This is the moving half of a goniometer that swings ±3° and carries a second one with 2 kg on it. Datum: centre of the fixed base's underside, z toward the pivot; the pivot axis runs along y at z 112. Two curved rails, 9 mm wide, lie between y ±22 and ±31 with their upper faces at radius 98 mm, and M3 threads at x ±7.5 and ±22.5, y ±27. One of them must be pushed inward for preload. Just inside them, from y ±13 to ±22, lie the fixed rails, with their upper faces also at radius 98 mm, and under the moving rails and outside them the fixed base rises to radius 106.5 mm; the table must clear both. A drive fork, 16 mm long in x and 25.4 mm wide, ends at z 20.5 with M2 threads at x 4, y ±8.5; a plate 12.5 x 23 x 3.3 mm goes under its screw heads. The second base, 70 mm square, sits at z 26 with M3 screws on a 62 mm square and 3 mm pins at (-25, 18) and (25, -18). A flag bar needs M2 threads on the +y side at x ±26, z 22. Torque is 9 N·m, with peaks of 18 N·m. 60 a year.

The underside follows the rails, so it is stepped in arcs about the pivot: seats at radius 98 mm, and skirts outside them reaching to 106 mm. The body is 70 mm square to match the base above, milled from 6061 and anodised.

The +y skirt backs one rail. The other skirt stands 0.2 mm clear and has four M3 set screws, which push the second rail inward. Both rails are screwed from above, so the movable one is tightened after preloading.

At the peak of 18 N·m the fork pushes with 18 / 0.102 = 176 N along x. Two M2 screws shouldn't carry that in shear, so the fork sits in a pocket with 0.02 mm of play at each end. A recess in the top sinks the clamp plate below the face and leaves 2 mm of metal above the fork.

The top has M3 threads 5.5 mm deep and two pressed pins, so the next goniometer always returns to the same place. Its M3x8 screws reach 5 mm into the threads. A drill for threads 5.8 mm deep would break into the outer edge of the rail seats at all four corners, where a burr could lift a rail: its point would end 7.55 mm below the top, and the seat there is 6.97 mm down. So the core holes are milled to a flat floor at 6 mm, which leaves 0.54 mm of metal at the thinnest, toward the table's ends. The threads are milled too, as a tap's lead would need more room below them. Do both before the seats are finish-milled, so that no thin floor bulges under a rail.

The model, in FreeCAD:

```python
"""Yaw table."""

import FreeCAD as App
import Part
from FreeCAD import Vector
import math

PITCH = {2: 0.4, 2.5: 0.45, 3: 0.5, 4: 0.7, 5: 0.8, 6: 1.0, 8: 0.75}  # M8 has a fine pitch
CLEARANCE = {2: 2.4, 2.5: 2.9, 3: 3.4, 4: 4.5, 5: 5.5, 6: 6.6}
COUNTERBORE = {2: 4.3, 2.5: 5.1, 3: 6.1, 4: 7.8, 5: 9.5, 6: 11}
PRESS = -0.02
SLIP = 0.02
SMALL_DOWEL_IN = 4.5


def grid(us, vs):
    return [(u, v) for u in us for v in vs]


def both(half, about=0):
    return (about - half, about + half)


WAY_GAP = 0.5
PRELOAD_GAP = 0.2
GONIO, GONIO_T, GONIO_SCREW_H = 70, 26, 10
YAW_R = 102
ARC_W = 9
ARC_H = 8
ARC_OFFSET = 22
ARC_HOLES = (-22.5, -7.5, 7.5, 22.5)
ARC_HOLE_OFFSET = 5
ARC_SINK = 3.3
ARC_SEAT_FROM = 23.5
GONIO_SCREWS = grid(both(31), both(31))
GONIO_DOWELS = [(18, 25), (-18, -25)]
FORK_SCREWS = grid((4,), both(8.5))
FORK_TOP = 20.5
FORK_ENDS = both(8)
CLAMP_PLATE = (12.5, 23)
CLAMP_PLATE_T = 3.3
FLAG_INSET = 4
FLAG_BAR_SCREW_X = 26

UP, DOWN = Vector(0, 0, 1), Vector(0, 0, -1)
FRONT, BACK = Vector(0, -1, 0), Vector(0, 1, 0)


def block(x, y, z, radius):
    """A block between limits, with its upright edges rounded."""
    box = Part.makeBox(x[1] - x[0], y[1] - y[0], z[1] - z[0], Vector(x[0], y[0], z[0]))
    upright = [e for e in box.Edges if abs(e.Vertexes[0].Z - e.Vertexes[1].Z) > 1]
    return box.makeFillet(radius, upright)


def bore(spots, into, d, depth):
    """A through hole, or one with a flat floor."""
    return [Part.makeCylinder(d / 2, depth, p, into) for p in spots]


def drill(spots, into, d, depth):
    """A blind hole that ends in a drill point."""
    tip = d / 2 / math.tan(math.radians(59))
    return [
        Part.makeCylinder(d / 2, depth, p, into).fuse(Part.makeCone(d / 2, 0, tip, p + into * depth, into))
        for p in spots
    ]


def tap(spots, into, m, depth, floor=0):
    """A threaded hole. Its core runs two pitches further, or to a flat floor at the depth given."""
    core = m - PITCH[m]
    end = bore(spots, into, core, floor) if floor else drill(spots, into, core, depth + 2 * PITCH[m])
    return bore(spots, into, m, depth) + end


def counterbore(seats, m, above, below):
    """A cap screw's hole about the seat of its head."""
    return bore(seats, UP, COUNTERBORE[m], above) + bore(seats, DOWN, CLEARANCE[m], below)


def dowel_hole(spots, into, d, depth):
    """A blind reamed hole; the drill runs a little further, and leaves a shoulder."""
    pilot = round(d) - 0.2
    return bore(spots, into, d, depth) + drill(spots, into, pilot, depth + 1)


def goniometer_seat():
    """Holes for the pitch stage, which sits a quarter turn about z from this table."""
    screws = [Vector(-v, u, GONIO_T) for u, v in GONIO_SCREWS]
    dowels = [Vector(-v, u, GONIO_T) for u, v in GONIO_DOWELS]
    holes = tap(screws, DOWN, 3, 5.5, floor=6)  # core and thread are milled, and stay clear of the rail seats
    return holes + dowel_hole(dowels, DOWN, 3 + PRESS, SMALL_DOWEL_IN)


def arc_height(radius, arc, x):
    """Height over the base's underside of the arc about the pivot, at x."""
    return GONIO_SCREW_H + radius - math.sqrt(arc**2 - x**2)


def outer_arc_screws():
    return [Vector(x, y, GONIO_T - ARC_SINK) for x, y in grid(ARC_HOLES, both(ARC_OFFSET + ARC_HOLE_OFFSET))]


def arc_preload_screws(radius):
    return [Vector(x, -GONIO / 2, arc_height(radius, radius - 1, x)) for x in ARC_HOLES]


def table_underside(radius):
    """The cylinders of a goniometer table's underside, each with its span across the table."""
    skirt, rail_seat = ARC_OFFSET + ARC_W, radius - ARC_H / 2
    return [
        (radius + ARC_H / 2, (-GONIO / 2, -skirt - PRELOAD_GAP)),
        (rail_seat, (-skirt - PRELOAD_GAP, -ARC_SEAT_FROM)),
        (rail_seat - WAY_GAP, both(ARC_SEAT_FROM)),
        (rail_seat, (ARC_SEAT_FROM, skirt)),
        (radius + ARC_H / 2, (skirt, GONIO / 2)),
    ]


def table_slice(radius, arc, span):
    """A slice of the table, hollowed below by a cylinder of radius arc about the pivot."""
    half, y = GONIO / 2, span[0]
    left = Vector(-half, y, arc_height(radius, arc, half))
    middle = Vector(0, y, arc_height(radius, arc, 0))
    right = Vector(half, y, arc_height(radius, arc, half))
    sides = Part.makePolygon([left, Vector(-half, y, GONIO_T), Vector(half, y, GONIO_T), right])
    underside = Part.Arc(right, middle, left).toShape()
    profile = Part.Face(Part.Wire(sides.Edges + [underside]))
    return profile.extrude(Vector(0, span[1] - span[0], 0))


def gonio_table(radius):
    half = GONIO / 2
    slices = [table_slice(radius, arc, span) for arc, span in table_underside(radius)]
    body = slices[0].multiFuse(slices[1:]).removeSplitter()

    fork_slot = block((FORK_ENDS[0] - SLIP, FORK_ENDS[1] + SLIP), both(16), (0, FORK_TOP), 3.2)  # keys the fork
    clamp_pocket = block(
        both(CLAMP_PLATE[0] / 2 + 0.2, FORK_SCREWS[0][0]),
        both(CLAMP_PLATE[1] / 2 + 0.2),
        (GONIO_T - CLAMP_PLATE_T - 0.2, GONIO_T),
        2.2,
    )
    body = body.cut(fork_slot).cut(clamp_pocket)

    fork_screws = [Vector(x, y, GONIO_T) for x, y in FORK_SCREWS]
    flag_bar_screws = [Vector(x, half, GONIO_T - FLAG_INSET) for x in both(FLAG_BAR_SCREW_X)]
    holes = bore(fork_screws, DOWN, CLEARANCE[2], GONIO_T - FORK_TOP)
    holes += counterbore(outer_arc_screws(), 3, ARC_SINK, 10)
    holes += bore(arc_preload_screws(radius), BACK, 3, half - ARC_OFFSET - ARC_W)
    holes += tap(flag_bar_screws, FRONT, 2, 4.7)
    return body.cut(holes)


table = gonio_table(YAW_R)
table = table.cut(goniometer_seat())

result = table.removeSplitter()
Part.show(result)
```
